- Outermost winding of a potted 7.5 kVA, 60 Hz transformer. It takes 480, 456 or 432 V; the secondaries' 72 turns give 240 V. Each ratio must be within 0.5%.
- From the coil's middle: x along the axis to the top end, y across, z to the front.
- Inside it: insulation 132 × 185 mm, corners R30.5, 127 long.
- Core windows: 130 long, with 24 from that insulation to the outer leg. Liner and wrap take 1 of it, and a wedge what the winding leaves.
- Case front: z 122.5, with 5 of resin before it.
- Copper leads of 6 mm² meet the wire at x 92. By y and z: H1 −27, 90; H2 (432 V) −43.5, 103; H3 (456 V) 43.5, 90; H4 27, 103.
- At most 90 W lost and 115 K rise. Joints inside can't be reached later.
- 2,000 a year.

I take 144 turns for 480 V, with taps at 137 and 130. The worst ratio is 130 / 72 = 1.806, 0.31% off.

The lowest tap draws most: 7,500 / 432 = 17.4 A. Enamelled aluminium wire of 4.5 × 2.8 has about 12 mm², and 84 m of it is in use. At 0.04 Ω mm²/m it loses 0.04 × 84 / 12 × 17.4² = 85 W, so dearer copper isn't needed.

Six layers of 24 fit a build of 20 with their papers. The even number brings start and finish out at the top end.

Both taps fall in the last layer. There the wire itself is led out past the coil's end and back, so the coil holds no joint. The last 14 and 7 turns cross these taped loops and raise the front by 2.8 + 0.8 = 3.6. That is outside the windows and leaves 6.4 to the case.

The model, in FreeCAD:

```python
"""Primary winding."""

import math
import FreeCAD as App
import Part
from FreeCAD import Vector

CENTRE_LEG = 76
WINDOW_L = 130
PACKET = 1.1
PACKETS = 115
STACK = PACKET * PACKETS
PRIMARY_TURNS = 144
TAP_TURNS = (130, 137)
PRIMARY_WIRE, SECONDARY_WIRE = (4.5, 2.8), (5.6, 2)  # enamelled aluminium, wide and thick
COIL_L, WINDING_L = WINDOW_L - 3, 118
BORE_PLAY = 0.5
STACK_PLAY = 1.75  # in the tube, front and back: room to lace a stack that is 2.7% loose
TUBE_R = 3 * SECONDARY_WIRE[1]  # the tube's outer corners: the radius on which the enamel is proved against heat shock
BUILD = {"tube": 3, "inner secondary": 10, "paper": 0.5, "outer secondary": 10, "barrier": 4, "primary": 20, "wrap": 0.5}
LAYER_TURNS = 24
TURN_PITCH = WINDING_L / (LAYER_TURNS + 1)
TAP_Y, TAP_LEGS, TAP_WRAP_T = 14, 2, 0.4
TAP_PAIR = (TAP_LEGS * PRIMARY_WIRE[0], PRIMARY_WIRE[1])  # the two legs are drawn as one bar
TAP_HUMP = PRIMARY_WIRE[1] + 2 * TAP_WRAP_T  # on the front head, outside the windows; drawn along the whole coil
TAIL_KNEE = 9
TAIL_RUN = 24
EDGE_BEND = 2  # inside radius, in widths of one wire
SPLICE_L = 12
SEAL_ON_ENAMEL = 4
TAIL_STRAIGHT = SEAL_ON_ENAMEL + SPLICE_L
LOW_EXIT, HIGH_EXIT = 90, 103  # outward from the coil's axis, where the wire meets its leads


def under(layer):
    """Build of the coil inside that layer."""
    names = list(BUILD)
    return sum(BUILD[name] for name in names[: names.index(layer)])


def turn_height(layer, wire, outermost):
    """From the coil's axis to the middle of a winding's first or last layer, at the coil's head."""
    inside = STACK / 2 + STACK_PLAY + under(layer)
    return inside + (BUILD[layer] - wire[1] / 2 if outermost else wire[1] / 2)


LAST_LAYER = turn_height("primary", PRIMARY_WIRE, True)
# Side, y, height, exit and number of wires
H_ENDS = [
    (-1, 0, turn_height("primary", PRIMARY_WIRE, False), LOW_EXIT, 1),
    (-1, TAP_Y, LAST_LAYER + TAP_WRAP_T, HIGH_EXIT, TAP_LEGS),
    (1, TAP_Y, LAST_LAYER + TAP_WRAP_T, LOW_EXIT, TAP_LEGS),
    (1, 0, LAST_LAYER + TAP_HUMP, HIGH_EXIT, 1),
]
TAP_ENDS = H_ENDS[1:3]
TAP_X = [WINDING_L / 2 - (PRIMARY_TURNS - turns) * TURN_PITCH for turns in TAP_TURNS]  # where the next turn crosses each loop
CORNER = Vector(0, CENTRE_LEG / 2 + BORE_PLAY, STACK / 2 + STACK_PLAY) - Vector(0, 1, 1) * (TUBE_R - BUILD["tube"])  # centre of the coil's corner arcs


def coil_corner(build):
    return TUBE_R + build - BUILD["tube"]


def rounded_bar(length, width, height, radius):
    """Bar along x from the origin, with its long edges rounded."""
    bar = Part.makeBox(length, width, height, Vector(0, -width / 2, -height / 2))
    return bar.makeFillet(radius, [e for e in bar.Edges if e.BoundBox.XLength > length / 2])


def taut(rounds):
    """Outline of wire or tape pulled taut over these rounds and their mirror images. Each is a centre and a radius, from back to front."""
    rounds = rounds + [(Vector(0, -centre.y, centre.z), radius) for centre, radius in reversed(rounds)]
    outs = []
    for (start, start_r), (end, end_r) in zip(rounds, rounds[1:] + rounds[:1]):
        reach = end - start
        angle = math.atan2(reach.z, reach.y) - math.acos((start_r - end_r) / reach.Length)
        outs.append(Vector(0, math.cos(angle), math.sin(angle)))
    edges = []
    for i, (centre, radius) in enumerate(rounds):
        before, after = outs[i - 1], outs[i]
        middle = (before + after).normalize()
        onward, onward_r = rounds[(i + 1) % len(rounds)]
        leave = centre + after * radius
        edges.append(Part.Arc(centre + before * radius, centre + middle * radius, leave).toShape())
        edges.append(Part.LineSegment(leave, onward + after * onward_r).toShape())
    return Part.Face(Part.Wire(edges))


def primary_rounds():
    """The primary's back and front corners, and the crest of the turns that pass over the tap loops."""
    radius = coil_corner(under("wrap"))
    crest = Vector(0, TAP_Y + TAP_PAIR[0] / 2 + TAP_WRAP_T, LAST_LAYER + TAP_HUMP - PRIMARY_WIRE[1] / 2)
    return [(Vector(0, CORNER.y, -CORNER.z), radius), (CORNER, radius), (crest, PRIMARY_WIRE[1])]


def bent_strip(start_out, arc_out, end_out, start_in, arc_in, end_in):
    """Face of a strip with one bend, between its outer and inner sides. Each arc is three points."""
    return Part.Face(Part.Wire([
        Part.LineSegment(start_out, arc_out[0]).toShape(),
        Part.Arc(*arc_out).toShape(),
        Part.LineSegment(arc_out[2], end_out).toShape(),
        Part.LineSegment(end_out, end_in).toShape(),
        Part.LineSegment(end_in, arc_in[2]).toShape(),
        Part.Arc(*reversed(arc_in)).toShape(),
        Part.LineSegment(arc_in[0], start_in).toShape(),
        Part.LineSegment(start_in, start_out).toShape(),
    ]))


def tail(side, y, height, exit_z, wires):
    """A wire's end, from the winding to its splice."""
    width, thickness = wires * PRIMARY_WIRE[0], PRIMARY_WIRE[1]
    radius = (EDGE_BEND + wires / 2) * PRIMARY_WIRE[0]
    drop = height - exit_z
    slope = math.atan2(drop, TAIL_RUN)
    turn = math.hypot(TAIL_RUN, drop) - radius
    knee = Vector(WINDING_L / 2 + TAIL_KNEE, side * y, height)
    foot = knee + Vector(math.cos(slope), 0, -math.sin(slope)) * turn

    # Side view, folded down at the knee
    fold_r = TUBE_R + thickness / 2
    centre = knee - Vector(fold_r * math.tan(slope / 2), 0, fold_r)
    normals = [Vector(math.sin(a), 0, math.cos(a)) for a in (0, slope / 2, slope)]
    start = Vector(WINDING_L / 2, knee.y, knee.z)
    half = thickness / 2
    side_view = bent_strip(
        start + normals[0] * half,
        [centre + n * (fold_r + half) for n in normals],
        foot + normals[2] * half,
        start - normals[0] * half,
        [centre + n * (fold_r - half) for n in normals],
        foot - normals[2] * half,
    )
    side_view.translate(Vector(0, -width / 2, 0))
    ramp = side_view.extrude(Vector(0, width, 0))

    # Edge bend and straight end, in the plane of the ramp
    outer, inner = radius + width / 2, radius - width / 2
    arcs = []
    for r in (outer, inner):
        arcs.append([Vector(turn + r * math.sin(a), side * (radius - r * math.cos(a)), -half) for a in (0, math.pi / 4, math.pi / 2)])
    tip = side * (radius + TAIL_STRAIGHT)
    # The bend starts square on the end of the ramp
    edges = [
        Part.Arc(*arcs[0]).toShape(),
        Part.LineSegment(arcs[0][2], Vector(turn + outer, tip, -half)).toShape(),
        Part.LineSegment(Vector(turn + outer, tip, -half), Vector(turn + inner, tip, -half)).toShape(),
        Part.LineSegment(Vector(turn + inner, tip, -half), arcs[1][2]).toShape(),
        Part.Arc(*reversed(arcs[1])).toShape(),
        Part.LineSegment(arcs[1][0], arcs[0][0]).toShape(),
    ]
    bend = Part.Face(Part.Wire(edges)).extrude(Vector(0, 0, thickness))
    bend.Placement = App.Placement(knee, App.Rotation(Vector(0, 1, 0), math.degrees(slope)))
    return ramp.fuse(bend).removeSplitter()


def tap_wrap(start):
    """Round both legs of a tap loop, from its turn to the end of the coil's papers."""
    length = COIL_L / 2 - start
    wide, thick = TAP_PAIR
    wrap = rounded_bar(length, wide + 2 * TAP_WRAP_T, thick + 2 * TAP_WRAP_T, TAP_WRAP_T)
    return wrap.cut(Part.makeBox(length, wide, thick, Vector(0, -wide / 2, -thick / 2)))


winding = taut(primary_rounds()).extrude(Vector(WINDING_L, 0, 0))
build = under("primary")
winding = winding.cut(rounded_bar(WINDING_L, CENTRE_LEG + 2 * (BORE_PLAY + build), STACK + 2 * (STACK_PLAY + build), coil_corner(build)))
winding.translate(Vector(-WINDING_L / 2, 0, 0))
# Inside each wrap its loop's two legs remain; the edge bends at their roots lie in the winding's room
for x, (side, y, height, _, _) in zip(TAP_X, TAP_ENDS):
    winding = winding.cut(tap_wrap(x).translated(Vector(x, side * y, height)))

result = winding.multiFuse([tail(*end) for end in H_ENDS]).removeSplitter()
Part.show(result)
```
